At the tail of a drone, this part carries two power modules and the lower edge of a plastic cover. Datum: the middle of the rear beam's underside, y backward. The beam is 25 mm wide and has M4 threads at x ±25 and ±100. A 150 g module stands at y 95.5 on M3 screws at x ±36, and one of 45 g at y 87.5 on screws at x -164 and -128. A cable comes up at x 140, y 37.5, in a grommet for a 20 mm hole in 2 mm sheet. The 2.5 mm cover takes M4 screws 13 mm above the datum: at y 123 behind, and at x ±211, y 71.5, on walls that lean in by 2.9° and 1.9°. Frame corners fill the space beyond x ±160 as far as y 32. It is open to spray from below; 400 a year.

One sheet can do both jobs: a flat floor for the modules, with lips bent up to meet the cover. I use 2 mm 5052, which bends well, suits the grommet and stands up to spray.

The floor is 408 mm wide and reaches about 100 mm behind the beam. It is screwed flat under the beam by four M4 screws. Its front part narrows to 312 mm to pass between the frame's corners.

Three lips, each 26 mm wide, are bent a little past square, by the same 2.9° and 1.9° as the cover's walls, so the cover lies flat on them. Each has a 5.4 mm hole for a pressed-in M4 nut, since nobody can reach behind once the cover is on.

All holes are laser-cut in the flat, and the brake then makes only three short bends. No tooling is needed at 400 a year.

The part in CadQuery (millimetres):

```python
"""Tail tray, y backward. The origin is 312.5 in front of the brief's datum and 2 below it, level with the tray's underside.
The heights of the cover and its screws are given from the ground, which is 473 below that."""

import math
import cadquery as cq

CLEAR = {3: 3.4, 4: 4.5}
CROSS_Y, CROSS_END = 312.5, 160  # cross beams
SHELF_SCREWS_X = (-100, -25, 25, 100)  # M4 threads in the beam's underside
COVER_WALL = 2.5
COVER_RIM = 473
TAIL_SIDE = [(213, 440), (209, 562)]
BRIDGE_END = [(438, 440), (433, 540)]
TRAY_BACK, TRAY_EDGES = [(CROSS_END - 4, 301), (CROSS_END - 4, 345), (190, 362)], (204, 397, 178, 426)
SHEET_T, SHEET_R, TRAY_LIP, COVER_SCREW_Z, COVER_SCREW_Y, CLINCH_HOLE = 2, 2, (26, 20), 488, 384, 5.4
POWER_AT, FLIGHT_SUPPLY_AT, MODULE_SCREW = (0, 408), (-146, 400), 18
TAIL_WAY = (140, 350)
WAY_HOLE = 20


def mirrored(half):
    return half + [(-a, b) for a, b in half[::-1]]


def wall_at(a, b):
    """A cover's wall that runs from a to b, each (out, z): its outside at the screws' height, and its lean."""
    slope = (a[0] - b[0]) / (b[1] - a[1])
    return a[0] - slope * (COVER_SCREW_Z - a[1]), math.atan(slope)


def tray_lip(wall, lean, across):
    """A lip that a cover is screwed to, heading along x: its tab on the floor, its bend and its straight leg with the screw's hole."""
    inner, outer = SHEET_R, SHEET_R + SHEET_T
    rise = COVER_SCREW_Z - COVER_RIM - outer
    start = wall + rise * math.tan(lean) - (COVER_WALL + outer) / math.cos(lean)
    angle = math.pi / 2 + lean

    def on_bend(radius, turn, leg=0):
        return (
            start + radius * math.sin(turn) + leg * math.cos(turn),
            outer - radius * math.cos(turn) + leg * math.sin(turn),
        )

    lip = (
        cq.Workplane("XZ", origin=(0, across, 0))
        .moveTo(start - 20, 0)
        .lineTo(start, 0)
        .threePointArc(on_bend(outer, angle / 2), on_bend(outer, angle))
        .lineTo(*on_bend(outer, angle, TRAY_LIP[1]))
        .lineTo(*on_bend(inner, angle, TRAY_LIP[1]))
        .lineTo(*on_bend(inner, angle))
        .threePointArc(on_bend(inner, angle / 2), (start, SHEET_T))
        .lineTo(start - 20, SHEET_T)
        .close()
        .extrude(TRAY_LIP[0] / 2, both=True)
    )
    # The screw is square to the cover's wall
    screw = cq.Plane(
        origin=(wall, across, COVER_SCREW_Z - COVER_RIM),
        xDir=(0, 1, 0),
        normal=(-math.cos(lean), 0, -math.sin(lean)),
    )
    return lip.cut(cq.Workplane(screw).circle(CLINCH_HOLE / 2).extrude(3 * COVER_WALL))


def pair(at, dx, dy):
    return [(at[0] + s * dx, at[1] + s * dy) for s in (-1, 1)]


SUPPLY_SCREWS = pair(POWER_AT, 2 * MODULE_SCREW, 0) + pair(FLIGHT_SUPPLY_AT, MODULE_SCREW, 0)

# The flat floor
side, side_end, end_half, end = TRAY_EDGES
half = TRAY_BACK + [(side, TRAY_BACK[-1][1]), (side, side_end), (end_half, end)]
piece = cq.Workplane("XY").polyline(mirrored(half)).close().extrude(SHEET_T).edges("|Z").fillet(2)

for points, d in (
    (SUPPLY_SCREWS, CLEAR[3]),
    ([TAIL_WAY], WAY_HOLE),
    ([(x, CROSS_Y) for x in SHELF_SCREWS_X], CLEAR[4]),
):
    piece = piece.cut(cq.Workplane("XY").pushPoints(points).circle(d / 2).extrude(SHEET_T))

# The lips at the end and on both sides
for line, heading, across in (
    (BRIDGE_END, 90, 0),
    (TAIL_SIDE, 0, COVER_SCREW_Y),
    (TAIL_SIDE, 180, -COVER_SCREW_Y),
):
    wall, lean = wall_at(*line)
    piece = piece.union(tray_lip(wall, lean, across).rotate((0, 0, 0), (0, 0, 1), heading))

result = piece
```
